Inside a single-use centrifuge tube, a disc of polyester mesh separates a sample from the heavy liquid below. We need the part that carries it. Take the middle of the mesh as datum, up toward the mouth.

The disc is 25.8 mm across and 0.1 mm thick, and at least a 16 mm circle must stay open. The tube is polypropylene with a 0.9 mm wall. Its plain bore is 26.32 mm at +0.1 mm and 26.35 mm at +1.6 mm, and widens by 0.019 mm per millimetre toward the mouth, where the part goes in. The bore cannot be changed.

At 1,000 x g the part must stay put, dry or submerged, while the liquid swells the bore by up to 0.27 mm. No liquid may pass except through mesh. Cells should find few flat ledges to settle on, and air from below must escape. Gamma sterilised; 4 to 40 °C; 200,000 a year.

With nothing in the bore to rest on, the ring has to grip by its own size. Its flange follows the bore's taper and is 0.5 mm larger, so even at full swell 0.23 mm of fresh squeeze is left. In store, though, polypropylene relaxes: with half the stress gone, only 0.25 mm springs back, less than the 0.27 mm swell, and the ring can come loose. Its hold after storage is therefore open. Before release, tubes aged to the end of their shelf life must be spun at 1,000 x g, dry and submerged; if a ring shifts or leaks, the flange must be made larger, which only takes steel out of the mould, and the test repeated. The lugs that centre the mesh in the mould leave eight notches in the flange's lower edge; above them a 1.4 mm band runs unbroken and seals.

Medical polypropylene is injected round the mesh, which buries its rim without glue. The flange's top slopes inward to twelve 1 mm ports, spanned by the same mesh. They take down cells from beside the wall and let air up. Their grooves cut the upper collar to 0.2 mm, so a rib behind each restores about 0.7 mm at the foot.

Inside, a 1 mm high bead surrounds the opening, and eight notches through it drain the gutter onto the mesh. The lower collar is 20 mm across and enters the tube first.

The model, in FreeCAD:

```python
"""Carrier ring."""

import math

import FreeCAD as App
import Part
from FreeCAD import Vector

HEIGHT = 115
DRAFT = 0.6  # degrees, on cap and ring
LEAN = math.tan(math.radians(DRAFT))
ROOT_R = 0.3  # in inside corners
CAP_TOP = 2
TUBE_H = HEIGHT - CAP_TOP
WALL = 0.9
CONE_H = 15
SHOULDER_D = 27.6
NECK_D = 29.3  # of the barrel under the thread, and of the rim over it
NECK_H = 9.5
TAPER = (NECK_D - SHOULDER_D) / 2 / (TUBE_H - NECK_H - CONE_H)
RING_Z = 42
RING_WALL = 1
SPOUT_D = 20
SPOUT_END = -4
COLLAR_D = 24.4
COLLAR_TOP = 4
FLANGE_FOOT = -0.6
FLANGE_TOP = 1.6
FLANGE_BEVEL = (0.3, 0.7)  # across, along
FLANGE_LAND = 0.2
FLANGE_SQUEEZE = 0.5  # in the plain bore, on the diameter: more than the barrel swells in the spin
MOAT_Z = 1  # where the flange's top, sloping inward, meets the collar
MOAT_R = 0.2
GUTTER_Z = 0.6
RING_EDGE = 0.3
PORTS = 12
PORT_CIRCLE = 23.8
PORT_W = 1
COLLAR_RIB = (0.5, 2.2)  # behind each port: proud, wide
NOTCHES = 8
NOTCH_W = 0.8
NOTCH_DEPTH = 0.8
RING_H = COLLAR_TOP - SPOUT_END
MESH_D = 25.8
MESH_T = 0.1
Z_AXIS = Vector(0, 0, 1)


def bore(z):
    """Radius inside the barrel at height z."""
    return SHOULDER_D / 2 - WALL + (z - CONE_H) * TAPER


def rounded_section(corners):
    """Face in the XZ plane, from the x, z and rounding radius of each corner."""
    points = [Vector(x, 0, z) for x, z, radius in corners]
    edges, ends = [], []
    for i, point in enumerate(points):
        radius = corners[i][2]
        if not radius:
            ends.append((point, point))
            continue
        back = (points[i - 1] - point).normalize()
        ahead = (points[(i + 1) % len(points)] - point).normalize()
        half = back.getAngle(ahead) / 2
        start = point + back * (radius / math.tan(half))
        end = point + ahead * (radius / math.tan(half))
        middle = point + (back + ahead).normalize() * (radius / math.sin(half) - radius)
        edges.append(Part.Arc(start, middle, end).toShape())
        ends.append((start, end))
    for here, following in zip(ends, ends[1:] + ends[:1]):
        edges.append(Part.LineSegment(here[1], following[0]).toShape())
    return Part.Face(Part.Wire(Part.sortEdges(edges)[0]))


def rectangle(x, z, length, width):
    """Wire of a level rectangle centred on (x, 0, z)."""
    a, b = length / 2, width / 2
    return Part.makePolygon([Vector(x - a, -b, z), Vector(x + a, -b, z), Vector(x + a, b, z),
                             Vector(x - a, b, z), Vector(x - a, -b, z)])


def around(shape, count, start_angle=0):
    """Copies of a shape, evenly spaced about the Z axis."""
    return [shape.rotated(Vector(), Z_AXIS, start_angle + i * 360 / count) for i in range(count)]


def make_mesh():
    # Woven polyester with 40 micron pores, drawn as a plain disc
    return Part.makeCylinder(MESH_D / 2, MESH_T, Vector(0, 0, -MESH_T / 2))


spout, collar = SPOUT_D / 2, COLLAR_D / 2
opening, cup = spout - RING_WALL, collar - RING_WALL
seal_foot = FLANGE_FOOT + FLANGE_BEVEL[1]
seal_low, seal_high = (bore(RING_Z + z) + FLANGE_SQUEEZE / 2 for z in (seal_foot, FLANGE_TOP))
below, above, bead = (h * LEAN for h in (-SPOUT_END, COLLAR_TOP - GUTTER_Z, FLANGE_TOP))

# Lower collar, flange with the taper of the bore, moat, upper collar, gutter and inner bead
section = rounded_section([
    (opening + below, SPOUT_END, 0),
    (spout - below, SPOUT_END, 0),
    (spout, FLANGE_FOOT, ROOT_R),
    (seal_low - FLANGE_BEVEL[0], FLANGE_FOOT, 0),
    (seal_low, seal_foot, 0),
    (seal_high, FLANGE_TOP, 0),
    (seal_high - FLANGE_LAND, FLANGE_TOP, 0),
    (collar, MOAT_Z, MOAT_R),
    (collar - above, COLLAR_TOP, RING_EDGE),
    (cup + above, COLLAR_TOP, RING_EDGE),
    (cup, GUTTER_Z, ROOT_R),
    (spout, GUTTER_Z, 0),
    (spout - bead, FLANGE_TOP, 0),
    (opening + bead, FLANGE_TOP, 0),
    (opening, 0, 0),
])
ring = section.revolve(Vector(), Z_AXIS, 360)
# Turn the seam to where a port and the notches interrupt it
ring = ring.rotated(Vector(), Z_AXIS, 45)

# Ribs inside the upper collar
rib = Part.makeLoft([
    rectangle(cup, GUTTER_Z, 2 * COLLAR_RIB[0], COLLAR_RIB[1]),
    rectangle(cup, COLLAR_TOP, 2 * (COLLAR_RIB[0] - above), COLLAR_RIB[1] - 2 * above),
], True, True)
ring = ring.fuse(around(rib, PORTS, 180 / PORTS)).removeSplitter()

# Ports: grooves down the outside of the collar and through the flange, where the mesh spans them.
# They drain the moat, and vent the room between the lower collar and the bore
port_end = PORT_W + 2 * COLLAR_TOP * LEAN
port = Part.makeLoft([
    rectangle(PORT_CIRCLE / 2, -COLLAR_TOP, port_end, port_end),
    rectangle(PORT_CIRCLE / 2, 0, PORT_W, PORT_W),
    rectangle(PORT_CIRCLE / 2, COLLAR_TOP, port_end, port_end),
], True, True)
ring = ring.cut(around(port, PORTS, 180 / PORTS))

# Notches that drain the gutter through the bead
notch = Part.makeBox(1.5 * RING_WALL, NOTCH_W, RING_H,
                     Vector(spout - RING_WALL / 2 - 0.75 * RING_WALL, -NOTCH_W / 2, GUTTER_Z))
ring = ring.cut(around(notch, NOTCHES))

# Notches in the flange's lower edge, left by the lugs that centre the mesh; they end under the sealing band
side = NOTCH_W / 2
inner = math.sqrt((MESH_D / 2) ** 2 - side ** 2)
outer = seal_low + RING_WALL
a, b = Vector(inner, -side, FLANGE_FOOT), Vector(inner, side, FLANGE_FOOT)
c, d = Vector(outer, side, FLANGE_FOOT), Vector(outer, -side, FLANGE_FOOT)
lug = Part.Face(Part.Wire([
    Part.Arc(a, Vector(MESH_D / 2, 0, FLANGE_FOOT), b).toShape(),
    Part.LineSegment(b, c).toShape(),
    Part.LineSegment(c, d).toShape(),
    Part.LineSegment(d, a).toShape(),
])).extrude(Vector(0, 0, NOTCH_DEPTH))
ring = ring.cut(around(lug, NOTCHES))

# Room of the mesh, whose rim is moulded in
ring = ring.cut(make_mesh()).removeSplitter()

result = ring
Part.show(result)
```
